The power knob of a laboratory instrument needs a scale behind it on the white front panel.

1. Everything is centred on the potentiometer's axis. Its M10 × 0.75 bush stands 6.5 mm out of the panel, and a nut 5 mm thick and 16 mm across flats clamps the scale.
2. The nut must sit fully on the thread.
3. The knob is 27 mm across and has a pointer. It turns 300°, evenly to both sides of upright.
4. The user should be able to set and repeat power in steps of 5% of the travel, with every 10% easy to find.
5. Marks must survive daily wiping with a damp cloth.
6. The nearest neighbour, a flow meter, has its edge 39 mm to the left.
7. We build 200 instruments a year.

Printed marks would wear off under a cloth, so the scale is engraved. Black acrylic suits this: one laser engraves the lines and cuts the disc, and it stands out against the white panel. Bare cuts in solid black don't stand out, though, and steps of 5% could hardly be read from them. So before the disc is fitted, the lines are filled with white acrylic paint over their whole depth of 0.3 mm and the surplus is wiped off the face while wet; the paint then lies in the cuts, where a cloth doesn't rub it away.

Thickness follows from the bush. With 1 mm of scale and 5 mm of nut, 6 of the 6.5 mm are used. A 2 mm sheet would leave the nut short of thread. The centre hole is 10.5 mm.

Steps of 5% over 300° mean 21 lines, 15° apart. Every second one is 5 mm long, the others 2.5 mm. All start at a radius of 14.5 mm, 1 mm outside the knob, so it never hides them. The longest ends at 19.5 mm, and the disc is 42 mm across. Lines are 0.3 mm wide and 0.3 mm deep, and the gap in the scale faces down.

The model, in build123d:

```python
"""Dial."""

from build123d import *

DIAL_D, DIAL_T, DIAL_TICKS, DIAL_SWEEP, TICK_W, TICK_DEPTH, POT_THREAD = 42, 1, 21, 300, 0.3, 0.3, 10
TICK_ROOT, TICK_LENGTHS = 14.5, (5, 2.5)
CLEAR = {3: 3.4, 4: 4.5, 5: 5.5, 6: 6.6, 8: 9, 10: 10.5, 12: 12.5}
CUT = Mode.SUBTRACT


def plane_at(start, end, axis):
    low, high = sorted((start, end))
    return {"X": Plane.YZ.offset(low), "Y": Plane.XZ.offset(-high), "Z": Plane.XY.offset(low)}[axis]


def rod(d, start, end, at=((0, 0),), axis="Z", mode=Mode.ADD):
    with Locations(plane_at(start, end, axis)), Locations(*at):
        Cylinder(d / 2, abs(end - start), align=(Align.CENTER, Align.CENTER, Align.MIN), mode=mode)


def hole(d, start, end, at=((0, 0),), axis="Z"):
    rod(d, start, end, at, axis, CUT)


with BuildPart() as part:
    rod(DIAL_D, 0, DIAL_T)
    hole(CLEAR[POT_THREAD], 0, DIAL_T)
    with BuildSketch(Plane.XY.offset(DIAL_T)):
        for count, length in zip((DIAL_TICKS // 2 + 1, DIAL_TICKS), TICK_LENGTHS):
            with PolarLocations(TICK_ROOT + length / 2, count, 90 - DIAL_SWEEP / 2, DIAL_SWEEP, endpoint=True):
                Rectangle(length, TICK_W)
    extrude(amount=-TICK_DEPTH, mode=CUT)  # the lines are filled with white paint

result = part.part
```
